This shaft carries a servo motor's rotor and drives the customer's coupling. Positions are in mm from the motor's mounting face, rearward positive.
- Coupling: 22 h6 from the tip at -59 to a square stop at -5; key 8 × 7 × 32 from the tip, 4 deep in the shaft; M6 in the end.
- Seal lip for 25 mm: -3.5 to 3.5.
- Front bearing, bore 25: 5.5 to 20.5, held both ways, circlip 25 × 1.2 ahead.
- Rotor core, bore 32, between brass end rings, bore 31.94: 25.5 to 73.5; the core has an inward tab 4 wide and 1.5 high.
- Brake hub, bore 25: 88.5 to 108.5; key 8 × 7 × 18, circlip 25 × 1.2 behind.
- Rear bearing, bore 20: 114 to 128.
- Magnet holder, bore 10, with an M3 screw: shaft ends at 136.
- Loads: 686 N across at -43, 196 N along, 24.84 N m, 3,000 rpm.
- 8,000 a year.

Everything slides on from one end or the other, so the diameters fall both ways from one 36 mm collar, against which the rotor core and its end rings are pressed. Under the seal the shaft is 24.95 mm, so the front bearing passes freely before it grips its 25.01 mm seat.

C45 bar is turned in two set-ups. It is strong enough and can be induction hardened where the seal's lip runs. The seats are then ground between 60° centres in the two tapped ends, so that they share one axis. Grooves 0.3 mm deep let the wheel run out at the shoulders.

Bending is worst in the groove at the coupling's stop: 686 N × 38 mm on a 21.4 mm root gives 27 MPa, low for this steel.

The core seat is 32.035 mm for a press fit, with a slot for the tab. Both keyways and this slot lie on one side, so they can be milled without turning the shaft.

CAD program (CadQuery, mm):

```python
"""Shaft."""

import math
import cadquery as cq

PILOT_H = 4
LEAD_IN = 0.5
LAYERS = 86
SHEET = 0.5
STACK_Z, STACK_L = 28, LAYERS * SHEET
STACK_END = STACK_Z + STACK_L
SHAFT_D, SHAFT_L = 21.99, 55  # 22 h6, measured from the pilot's face
SHAFT_TIP = -PILOT_H - SHAFT_L
KEY_W = 8
KEY_H = 7
KEY_SUNK = 4
KEYWAY_L = 36.5
KEYWAY_W = KEY_W - 0.05
STOP_Z, STOP_D = -5, 24.2  # the square shoulder that a hub is drawn against
SEAL_TRACK_D = 24.95
SEAL_RAMP = 1.2
FRONT_BEARING, FRONT_Z = (25, 52, 15), 5.5  # 6205
REAR_BEARING, REAR_Z = (20, 47, 14), 114  # 6204
FRONT_END, REAR_END = FRONT_Z + FRONT_BEARING[2], REAR_Z + REAR_BEARING[2]
BEARING_FIT = 0.01
CLIP_GROOVE = 23.9
CLIP_SLOT = 1.3
SHOULDER_D, COLLAR_D, COLLAR_W, NECK_D = 31, 36, 3, 28
CORE_BORE, CORE_FIT, TAB_W, TAB_H = 32, 0.035, 4, 1.5  # the tab carries the torque
BALANCE_T = 2.5
STUB_D, SHAFT_END = 9.98, 136
HUB_Z = 88.5
HUB_L = 20
HUB_BORE = 25
HUB_SEAT_D = 24.97
HUB_KEY_L = 18
PITCH = {2.5: 0.45, 3: 0.5, 4: 0.7, 5: 0.8, 6: 1}
TIP_TAP = (6, 20, 24)
STUB_TAP = (3, 8, 10)


def tan(degrees):
    return math.tan(math.radians(degrees))


def section(points):
    """Half a section for revolving: (radius, z)."""
    return cq.Workplane("XZ").polyline(points).close()


def tapped(size, thread, drilled):
    """A blind tapped hole below z = 0."""
    core = (size - PITCH[size]) / 2
    return section([(0, 0), (size / 2, 0), (size / 2, -thread), (core, -thread), (core, -drilled), (0, -drilled - core / tan(59))]).revolve(360, (0, 0, 0), (0, 1, 0))


def centre(mouth):
    """A 60 degree centre below z = 0."""
    return section([(0, 0), (mouth / 2, 0), (0, -mouth / 2 / tan(30))]).revolve(360, (0, 0, 0), (0, 1, 0))


CORE_FROM, CORE_TO = STACK_Z - BALANCE_T, STACK_END + BALANCE_T
CORE_SEAT_D, FRONT_SEAT_D, REAR_SEAT_D = CORE_BORE + CORE_FIT, FRONT_BEARING[0] + BEARING_FIT, REAR_BEARING[0] + BEARING_FIT
RELIEF_W, RELIEF = 2, 0.3  # run-outs for the grinding wheel
SHAFT_GROOVES = [(STOP_Z - 0.8, 0.8, SHAFT_D - 2 * RELIEF), (FRONT_Z - CLIP_SLOT, CLIP_SLOT, CLIP_GROOVE), (FRONT_END - RELIEF_W, RELIEF_W, FRONT_BEARING[0] - 2 * RELIEF),
                 (CORE_FROM, 0.8, CORE_BORE - 2 * RELIEF), (HUB_Z, 0.8, HUB_BORE - 2 * RELIEF), (HUB_Z + HUB_L, CLIP_SLOT, CLIP_GROOVE), (REAR_Z, RELIEF_W, REAR_BEARING[0] - 2 * RELIEF)]
TAB_SLOT_W, TAB_SLOT_DEPTH = TAB_W + 0.15, TAB_H + 0.3
TAB_SLOT_FROM, TAB_SLOT_TO = CORE_FROM + 0.2 + TAB_SLOT_W / 2, CORE_TO + 4
TIP_MOUTH, STUB_MOUTH = 7.5, 4  # 60 degree centres in both tapped ends


def shaft_contour(grind=0):
    """The front and the rear half, each from its end to the collar; grind is the stock on the ground seats."""
    out, track, front, core, hub, rear = (d / 2 + grind for d in (SHAFT_D, SEAL_TRACK_D, FRONT_SEAT_D, CORE_SEAT_D, HUB_SEAT_D, REAR_SEAT_D))
    collar, groove = CORE_FROM - COLLAR_W, FRONT_Z - CLIP_SLOT / 2
    ahead = [(SHAFT_D / 2 - LEAD_IN, SHAFT_TIP), (out, SHAFT_TIP + LEAD_IN + grind), (out, STOP_Z), (STOP_D / 2 + grind, STOP_Z), (track, STOP_Z + SEAL_RAMP), (track, groove),
             (front, groove + 0.2), (front, FRONT_END), (SHOULDER_D / 2, FRONT_END), (SHOULDER_D / 2, collar), (COLLAR_D / 2, collar), (COLLAR_D / 2, CORE_FROM)]
    behind = [(STUB_D / 2 - LEAD_IN, SHAFT_END), (STUB_D / 2, SHAFT_END - LEAD_IN), (STUB_D / 2, REAR_END + 1), (rear - 0.4, REAR_END + 1), (rear, REAR_END), (rear, REAR_Z), (hub - LEAD_IN, REAR_Z), (hub, REAR_Z - LEAD_IN),
              (hub, HUB_Z), (NECK_D / 2, HUB_Z), (NECK_D / 2, CORE_TO + 2), (core - 0.4, CORE_TO + 2), (core, CORE_TO + 0.5), (core, CORE_FROM), (COLLAR_D / 2, CORE_FROM)]
    return ahead, behind


def side(radius, z):
    return cq.Workplane(cq.Plane(origin=(radius, 0, z), xDir=(0, 0, 1), normal=(1, 0, 0)))


ahead, behind = shaft_contour()
shaft = section([(0, SHAFT_TIP), *ahead, *behind[-2::-1], (0, SHAFT_END)]).revolve(360, (0, 0, 0), (0, 1, 0))
for z, width, root in SHAFT_GROOVES:
    shaft = shaft.cut(cq.Workplane("XY", origin=(0, 0, z)).circle(COLLAR_D).circle(root / 2).extrude(width))

shaft = (
    shaft
    .cut(side(SHAFT_D / 2 - KEY_SUNK, SHAFT_TIP).slot2D(2 * KEYWAY_L, KEYWAY_W).extrude(KEY_H))
    .cut(side(HUB_BORE / 2 - KEY_SUNK, HUB_Z + HUB_L / 2).slot2D(HUB_KEY_L, KEYWAY_W).extrude(KEY_H))
    .cut(side(CORE_BORE / 2 - TAB_SLOT_DEPTH, (TAB_SLOT_FROM + TAB_SLOT_TO) / 2)  # for the laminations' tabs
         .slot2D(TAB_SLOT_TO - TAB_SLOT_FROM + TAB_SLOT_W, TAB_SLOT_W).extrude(KEY_H))
)

for tool in (tapped(*TIP_TAP), centre(TIP_MOUTH)):  # M6
    shaft = shaft.cut(tool.rotate((0, 0, 0), (1, 0, 0), 180).translate((0, 0, SHAFT_TIP)))
for tool in (tapped(*STUB_TAP), centre(STUB_MOUTH)):
    shaft = shaft.cut(tool.translate((0, 0, SHAFT_END)))

result = shaft
```
